At the output end of each large robot joint, something has to hold the rotary seal and finish the housing. Two joints per arm use it, so we need 1,200 a year.

Take the housing's end face as zero, positive outward. The housing is painted aluminium, 135 mm outside, with a 129 mm bore that goes 5.5 mm deep. The seal is a 110 × 125 × 4 mm lip seal. It must lie between 0 and -4 mm, where the output has its running track. The neighbouring link turns with the output and begins at +6.5 mm. It must never touch your part.

For repair, the motor and reducer, 110 mm across, come out through this end with your part in place. The part carries no load beyond the seal's fit and friction. It is visible, and the joint must keep dust out.

This is a plain ring with no holes, so it is turned from 6061 bar. It is aluminium like the housing, so the press fit keeps its grip as the joint warms up.

A 5 mm spigot of 129.1 mm presses into the 129 mm bore with 0.1 mm of interference. The visible band is 135 mm across, flush with the housing, and 6 mm wide, which leaves 0.5 mm to the turning link.

The seal's bore is 125 mm and runs in from the open end to a lip 1 mm thick. The seal is pushed against this lip and so lies exactly between 0 and -4 mm. The lip's bore is 122 mm, and the 110 mm drive passes it with 6 mm to spare all round. Chamfers lead in both the seal and the spigot. The outside is painted to match the housing.

CAD program (CadQuery, mm):

```python
"""Shoulder nose ring. The housing's end face lies at z = -72, and outward is -z."""

import cadquery as cq

RING_PRESS = 0.1
LEAD = 0.5  # lead-in chamfer
EDGE = 0.3  # the same on thin walls
SPIGOT = 5  # length of the centring spigots on tubes and nose rings
SEAL_WIDTH = 4

# z runs along the barrel toward the cap, x along the branch; they cross at the origin.
barrel = 135
seam = -78  # z of the turning seam
ring = 6  # width of the nose ring
seal = 125
ring_seat = 129
gear = 110  # strain wave unit

nose = seam + ring
gear_front = nose + SPIGOT


def nose_ring():
    """Pressed into the barrel; it carries the output's lip seal. The cartridge passes its bore."""
    lip, bore = nose + SEAL_WIDTH, max(seal - 3, gear + 0.6)
    seal_r, barrel_r, bore_r = seal / 2, barrel / 2, bore / 2
    seat_r = (ring_seat + RING_PRESS) / 2
    return (
        cq.Workplane("XZ")
        .polyline([
            (seal_r, seam + LEAD),
            (seal_r + LEAD, seam),
            (barrel_r - EDGE, seam),
            (barrel_r, seam + EDGE),
            (barrel_r, nose - EDGE),
            (barrel_r - EDGE, nose),
            (seat_r, nose),
            (seat_r, gear_front - LEAD),
            (seat_r - LEAD, gear_front),
            (bore_r, gear_front),
            (bore_r, lip),
            (seal_r, lip),
        ])
        .close()
        .revolve(360, (0, 0, 0), (0, 1, 0))
    )


result = nose_ring()
```
